- Body of the lower electromagnet that holds a pump's spinning shaft along its axis.
- Datum: its pole plane, facing up. Angles run anticlockwise from above.
- It pulls on a steel disc, 56 mm across, 0.4 mm above datum (0.25 to 0.55 when landed): at least 50 N at 0.55 mm, up to 350 N at 0.25.
- Coil: 190 turns, 2 A peak, bore 32.4, outside 49.6, height 9 mm. Leads leave sideways at 112.5°.
- A spacer ring, 57 to 74 mm across, stands on the datum.
- On a 66 mm circle, four M4 screws pass through at 0, 90, 180 and 270°, and two 3 mm dowels enter at 135 and 315°.
- The shaft's end, 18 mm across, reaches 4.6 mm below datum. An adjustable sensor, M6 × 0.5 by 14, faces it from 0.5 mm.
- Room: a well 84 mm across and 20.2 deep, shared with screw heads and a 3.2 mm sensor nut.
- Purged vacuum, halogen traces, 120 °C. 1,000 a year.

Iron area decides this cup. The inner pole, 20 to 32 mm across, has 490 mm². The outer one starts at 50 mm, so the 56 mm disc covers about as much of it. At 0.55 mm, 2 A gives 4π × 10⁻⁷ × 190 × 2 / 0.0011 = 0.43 T, or about 73 N before leakage.

Under the coil 4.5 mm of floor remains. At the inner pole's edge that is π × 32 × 4.5 = 452 mm², nearly the pole's own area, so the floor does not choke the flux.

It is turned from 430 stainless, which is soft magnetic and needs no plating on its pole faces. Poles and ring seat are ground as one plane, so no step in the cup upsets the gap.

The groove is 9.5 mm deep and keeps the coil 0.5 below that plane; a 6 mm notch lets the leads out. A 20 mm recess clears the shaft's end by 1 mm all round. The 8 mm floor under it carries the sensor's thread, which moves the sensor 0.5 mm a turn.

The model, in FreeCAD:

```python
"""Lower cup.

z = 0 is its underside: the brief's datum, the pole plane, is at z = 14. The x axis is the brief's 112.5 degrees.
"""

import FreeCAD as App
import Part
from FreeCAD import Vector
from math import cos, radians, sin


class Bolts:
    def __init__(self, m, r, n, start):
        self.m = m
        self.r = r
        self.n = n
        self.start = start


CUP_BOLTS = Bolts(4, 33, 4, 0)
DOWELS = Bolts(3, CUP_BOLTS.r, 2, 135)
CLEARANCE = {3: 3.4, 4: 4.5, 5: 5.5, 6: 6.6}
SKIRT_D = 74
CUP_BORE = 20
CUP_FLOOR = 8
COIL_GROOVE = (32, 50, 9.5)
NOTCH_W = 6
NOTCH_AT = 112.5
LOW_CUP_H = 14
DOWEL_PLAY = 0.02
SENSOR_M = 6


def polar(r, angle):
    return Vector(r * cos(radians(angle)), r * sin(radians(angle)), 0)


def circle_of(bolts):
    return [polar(bolts.r, bolts.start + 360 / bolts.n * i) for i in range(bolts.n)]


def turned(*corners):
    """A solid of revolution. A corner is (diameter, height)."""
    points = [Vector(d / 2, 0, z) for d, z in corners]
    profile = Part.Face(Part.makePolygon(points + points[:1]))
    return profile.revolve(Vector(0, 0, 0), Vector(0, 0, 1), 360)


def cup_holes(bolts, side):
    """Their places in the lower (1) or the upper (-1) cup, whose notch lies along x."""
    return circle_of(Bolts(bolts.m, bolts.r, bolts.n, side * (bolts.start - NOTCH_AT)))


def make_cup(height, side, *bore):
    """An axial magnet's iron, pole faces up, with a notch for the coil's leads."""
    inner, outer, depth = COIL_GROOVE
    c = 0.3  # chamfer
    cup = turned(
        (SKIRT_D - 2 * c, 0),
        (SKIRT_D, c),
        (SKIRT_D, height - c),
        (SKIRT_D - 2 * c, height),
        (CUP_BORE, height),
        *bore,
    )

    floor = Vector(0, 0, height - depth)
    groove = Part.makeCylinder(outer / 2, depth, floor)
    notch = Part.makeBox(SKIRT_D, NOTCH_W, depth, floor - Vector(0, NOTCH_W / 2, 0))
    pole = Part.makeCylinder(inner / 2, depth, floor)
    cup = cup.cut(groove.fuse(notch).removeSplitter().cut(pole))

    holes = []
    for bolts, d in (CUP_BOLTS, CLEARANCE[CUP_BOLTS.m]), (DOWELS, DOWELS.m + DOWEL_PLAY):
        for place in cup_holes(bolts, side):
            holes.append(Part.makeCylinder(d / 2, height, place))
    return cup.cut(holes).removeSplitter()


result = make_cup(LOW_CUP_H, 1, (CUP_BORE, CUP_FLOOR), (SENSOR_M, CUP_FLOOR), (SENSOR_M, 0))
Part.show(result)
```
